A folded satellite boom comes down onto a floor stand, and this crossbar catches it.

- It sits level on a post of 30 mm square section, whose top is at height 1085.
- The boom's lowest tube, 30 mm in diameter, lies across it with its underside at 1108. A 3 mm rubber cushion goes between.
- The stand is placed by eye: the tube may arrive up to 100 mm to either side of the post.
- An upright guard plate, 30 mm wide, closes each end.
- The load is 31 N anywhere along the bar.
- Two stands make a set, and two sets are built a year.

Between post and tube there are 23 mm, of which the cushion takes 3. That leaves 20 mm for the bar, so I lay a 20 x 30 x 2 mm box section flat. Its 30 mm width matches both the post and the guard plates, which makes flush seams.

The length follows from placing the stand by eye. A 30 mm tube that is 100 mm off centre reaches 115 mm; the bar reaches 120 mm to each side, 240 mm in all.

With the whole load at one end, the bar bends at the post's edge: 31 N x 105 mm / 1,020 mm³ = 3 MPa. Plain S235 is enough, and it welds to the post. Two square saw cuts finish the part.

The model, in build123d:

```python
"""Cradle bar, drawn standing on end: its length runs up from z = 0, and +x is the side that faces up on the stand. The section's centre, x = y = 0, lies at height 1095 there."""

from math import radians, tan
from build123d import *

COARSE = {2.5: 0.45, 3: 0.5, 4: 0.7, 5: 0.8, 6: 1, 8: 1.25, 10: 1.5, 12: 1.75, 16: 2}  # ISO 261 pitches
DRILL_POINT = 118
CRADLE = (20, 30, 2)
CRADLE_L = 240


def outline(points, plane=Plane.XY):
    with BuildSketch(plane) as sketch:
        with BuildLine():
            Polyline(*points, close=True)
        make_face()
    return sketch.sketch


def cut_holes(holes):
    """Cuts holes, of which this bar has none: threads at their major diameter, blind holes with the drill's point, reamed ones with a lead-in."""
    for hole in holes:
        r, depth = hole.d / 2, hole.depth
        side = [(r + hole.edge, 0), (r, hole.edge), (r, depth)] if hole.kind == "ream" else [(r, 0), (r, depth)]
        if hole.kind == "tap" and (hole.blind or hole.core):
            pitch = hole.pitch or COARSE[hole.d]
            side += [(r - pitch / 2, depth), (r - pitch / 2, hole.core or depth + 2 * pitch)]
        if hole.kind == "ream" and hole.blind:
            side += [(r - 0.1, depth), (r - 0.1, depth + 1)]
        point = side[-1][0] / tan(radians(DRILL_POINT / 2)) if hole.blind and hole.kind != "flat" else 0
        across = Plane(hole.at, z_dir=hole.way)
        section = Plane(hole.at, x_dir=across.x_dir, z_dir=-across.y_dir)
        revolve(outline([(0, -0.01), (side[0][0], -0.01), *side, (0, side[-1][1] + point)], section), Axis(hole.at, hole.way), mode=Mode.SUBTRACT)


def box_section(size):
    w, h, wall = size
    with BuildSketch() as sketch:
        RectangleRounded(w, h, 2 * wall)
        RectangleRounded(w - 2 * wall, h - 2 * wall, wall, mode=Mode.SUBTRACT)
    return sketch.sketch


size = CRADLE
length = CRADLE_L
holes = ()

with BuildPart() as tube:
    extrude(box_section(size), length)
    cut_holes(holes)

result = tube.part
```
